- Holds a small servo motor across a robot forearm and lets a fitter tension its toothed belt.
- Datum: motor axis and motor flange face.
- Motor: 40 mm square, 30 mm pilot standing 2.5 mm proud, four 4.5 mm holes on a 46 mm circle at 45°; flange 5 mm thick.
- Forearm: milled pocket 84 × 45 mm with 8 mm corners, two M4 threads 31.5 mm to either side of the axis. A window 48 × 42 mm in its floor lets the motor through.
- Adjustment: at least ±1.2 mm along the line of the two threads.
- The pulley turns 4.3 mm from the flange face, on the side away from the motor.
- Belt pull up to about 100 N. 3,000 a year.

Only 4.3 mm is free below the pulley, so the plate is 4 mm thick. The motor's screws thread into it from behind, and with a 5 mm flange an M4×8 gets 3 mm of thread. I want steel for such a short thread, and S235 sheet is enough for a 100 N pull.

The outline is 80 × 41 mm. Its ends rest on the pocket floor, 16 mm beyond the window on each side, and the pocket leaves 2 mm for sliding either way. Two slots, 7.5 × 4.5 mm, give the M4 clamping screws ±1.5 mm of travel.

The centre hole is 30.2 mm, so the motor's pilot locates it. Laser cutting makes outline, hole and slots in one pass. Only the four threads need tapping before the part is tumbled and zinc-plated.

The model, in build123d:

```python
"""Motor plate."""

from collections import namedtuple
from math import cos, radians, sin, tan
from build123d import *

def polar(r, angle, centre=(0, 0)):
    return centre[0] + r * cos(radians(angle)), centre[1] + r * sin(radians(angle))


def circle_of(count, d, first=0, centre=(0, 0)):
    return [polar(d / 2, first + k * 360 / count, centre) for k in range(count)]


LEAD_IN = 0.4
PITCH = {3: 0.5, 4: 0.7, 5: 0.8, 6: 1, 8: 1.25, 10: 1.5, 12: 1.75, 16: 2, 16.66: 1.337}
CLEAR = {3: 3.4, 4: 4.5, 5: 5.5, 6: 6.6, 8: 9, 16: 18}
Servo = namedtuple("Servo", "frame flange body brake cap cap_d pilot circle screw shaft shaft_length")
SERVO_W = Servo(40, 5, 58, 22, 20, 37, 30, 46, 4, 8, 20)
RING_RAMP = 1
MOTOR_PLATE = (80, 41, 4)
PLATE_SCREW_X = 31.5


def level(z):
    return Plane.XY.offset(z)


def side(y):
    """Sketches in (x, z); extrudes toward -Y."""
    return Plane.XZ.offset(-y)


def across(x):
    """Sketches in (y, z); extrudes toward +X."""
    return Plane.YZ.offset(x)


def outline(corners, inset=0):
    """A closed outline through corners (u, v) or (u, v, radius)."""
    if sum(a[0] * b[1] - a[1] * b[0] for a, b in zip(corners, [*corners[1:], corners[0]])) < 0:
        corners = corners[::-1]
    points, bends = [Vector(*c[:2]) for c in corners], []
    for k, (corner, p) in enumerate(zip(corners, points)):
        back, on = (points[k - 1] - p).normalized(), (points[(k + 1) % len(points)] - p).normalized()
        radius, half = sum(corner[2:]), radians(back.get_angle(on)) / 2
        reach = radius / tan(half)
        bends.append([p + back * reach, p + (back + on).normalized() * (radius / sin(half) - radius), p + on * reach] if radius else [p])
    with BuildSketch() as sketch:
        with BuildLine():
            for last, bend in zip([bends[-1], *bends], bends):
                Line(last[-1], bend[0])
                if len(bend) == 3:
                    ThreePointArc(*bend)
        make_face()
        if inset:
            offset(amount=-inset)
    return sketch.sketch


def spun(plane, profile, centre=(0, 0)):
    """A profile of (radius, height) or (radius, height, corner radius), revolved about a plane's normal."""
    with BuildPart() as body:
        revolve(Plane.XZ * outline(profile), Axis.Z)
    return plane.location * Pos(*centre) * body.part


Cut = namedtuple("Cut", "name kind way top floor d spots pitch through sealed", defaults=[((0, 0),), 0, False, False])


def sign(way):
    return 1 if way[0] == "+" else -1


def spot_plane(way, station, spot=(0, 0), turn=0):
    """The place on a face that looks along way."""
    plane = {"X": across, "Y": side, "Z": level}[way[1]](station)
    normal = Vector(*[sign(way) * (axis == way[1]) for axis in "XYZ"])
    return Plane(plane.from_local_coords(spot), plane.x_dir, normal).location * Rot(0, 0, turn)


def tapped(name, way, top, depth, d, spots, through=False, pitch=0):
    return Cut(name, "tap", way, top, top - sign(way) * depth, d, spots, pitch or PITCH[d], through)


def cutter(cut):
    """Kinds: seat (bored to a fit, with a lead-in), bore, sink (flat counterbore), drill (through), ream, tap, countersink."""
    r, depth = cut.d / 2, abs(cut.top - cut.floor)
    profile = [(r, 0), (r, -depth), (0, -depth)]
    if cut.kind == "seat":
        profile[:1] = [(r + RING_RAMP, 0), (r, -RING_RAMP / tan(radians(30)))] if cut.sealed else [(r + LEAD_IN, 0), (r, -LEAD_IN)]
    if cut.kind == "countersink":
        profile[1:] = [(0, -r)]
    if cut.kind == "ream" and not cut.through and cut.d > 12:
        profile[2] = (0, -depth - r * tan(radians(31)))
    if cut.kind == "tap" and not cut.through:
        core, run_out = r - cut.pitch / 2, depth + 2 * cut.pitch
        profile[2:] = [(core, -depth), (core, -run_out), (0, -run_out - core * tan(radians(20)))]
    return spun(level(0), [(0, 0), *profile])


def machine(cuts):
    """Takes the features out of the part that is being built."""
    tools = [(cut, cutter(cut)) for cut in cuts]
    add([spot_plane(cut.way, cut.top, spot) * tool for cut, tool in tools for spot in cut.spots], mode=Mode.SUBTRACT)


def motor_screws(servo, centre=(0, 0)):
    return circle_of(4, servo.circle, 45, centre)


def plate_screws(motor):
    return circle_of(2, 2 * PLATE_SCREW_X, 0, motor)


MOTOR_PLATE_CUTS = [tapped("motor screws", "+Z", MOTOR_PLATE[2], MOTOR_PLATE[2], SERVO_W.screw, motor_screws(SERVO_W), True)]


def motor_plate_blank():
    with BuildSketch() as blank:
        RectangleRounded(*MOTOR_PLATE[:2], 8)
        Circle(SERVO_W.pilot / 2 + 0.1, mode=Mode.SUBTRACT)
        with Locations(*plate_screws((0, 0))):
            SlotOverall(CLEAR[4] + 3, CLEAR[4], mode=Mode.SUBTRACT)  # for tensioning the belt
    return blank.sketch


with BuildPart() as plate:
    extrude(motor_plate_blank(), MOTOR_PLATE[2])
    machine(MOTOR_PLATE_CUTS)

result = plate.part
```
